Between the pulleys of a track, ball bearings press the belt onto the pipe's wall. This shaft carries one pair of them.

Distances are from the track's middle plane, each way:

- bearing 12 × 32 × 10, from 38 to 48 mm, pressed on;
- side plate from 49 to 54 mm, with a 10.3 mm hole. Nothing may stand out beyond it.

A weld bead can put 2.5 kN on each bearing of one pair. The shaft itself does not turn.

A drive chain, 11 mm wide, runs along the middle plane. At the tightest of the four stations its edge passes 7.5 mm from the shaft's axis when the chain is taut. It is set with its sprockets 0.2 mm closer together than that, and each free run is 301 mm long.

The track drains but is not sealed. Each track has four shafts, which makes 48 a year.

The chain decides the middle of this shaft. A plain 16 mm bar would reach 8 mm from the axis and touch it, so the middle 18 mm is turned down to 10 mm. That leaves 2.5 mm to the taut chain.

The slack run does not clear a bare waist. The closer sprockets give it 0.4 mm of spare length, so it can bow √(3 × 301 × 0.4 / 8) = 6.7 mm and rub on the waist. So the waist carries a slit acetal sleeve for the chain to slide on, 10 mm inside, 14 mm outside and 17.5 mm long, which is snapped on before the shaft is fitted. It stays 0.5 mm off the taut chain. The sleeve is a piece of its own, and the track's designer is asked to list it, one for each shaft, so that any shaft suits any station.

The waist is also the weakest section. Each plate holds its end about 8.25 mm outside the bearing's middle, so the whole middle bends with 2.5 kN × 8.25 mm = 21 N m. In a 10 mm section this gives 210 MPa. 6061-T6 yields at 240 MPa, too close; 7075-T6 yields at about 460 MPa.

Beside the waist the bar keeps 16 mm, which makes the shoulder for the bearing. The 12 mm seat follows, then a 10 mm tenon in the plate. The two plates trap the shaft with 0.1 mm of play at each end, so it needs no screw. But that play lets a flush tenon stand out 0.1 mm beyond its plate, where nothing may, so each tenon ends 0.5 mm inside the plate's outer face. With the play taken up, 0.4 mm is left for thin sheet. It is turned from bar, with the waist cut close to the collet.

CAD program (CadQuery, mm):

```python
"""Roller shaft. A bearing is pressed onto each end, and its tenons end just inside the outer faces of the two side plates."""

import cadquery as cq

LEAD_IN = 0.5
PLATE_T = 5
PLATE_IN = 98
ROLLER_AT = 38
ROLLER_BORE = 12
ROLLER_SHAFT_D, ROLLER_TENON_D, ROLLER_WAIST_D, ROLLER_WAIST_L = 16, 10, 10, 18  # the chain passes at the waist, which carries a slit acetal sleeve, 14 x 17.5
SHOULDER_PLAY = 0.1  # at each end of what lies between the side plates without a screw
TENON_SHORT = 0.5  # a tenon ends so far inside its plate's outer face, for the end play and thin sheet

shoulder, end = PLATE_IN / 2 - SHOULDER_PLAY, PLATE_IN / 2 + PLATE_T - TENON_SHORT

waist = (
    cq.Workplane("XY", origin=(0, 0, -ROLLER_WAIST_L / 2))
    .circle(ROLLER_SHAFT_D / 2)
    .circle(ROLLER_WAIST_D / 2)
    .extrude(ROLLER_WAIST_L)
)
tenons = cq.Workplane("XY").cylinder(2 * end, ROLLER_TENON_D / 2).edges("%CIRCLE").chamfer(LEAD_IN)
seats = cq.Workplane("XY").cylinder(2 * shoulder, ROLLER_BORE / 2).edges("%CIRCLE").chamfer(0.3)  # k6 under the bearings

shaft = (
    cq.Workplane("XY")
    .cylinder(2 * ROLLER_AT, ROLLER_SHAFT_D / 2)
    .union(seats)
    .union(tenons)
    .cut(waist)
)

result = shaft
```
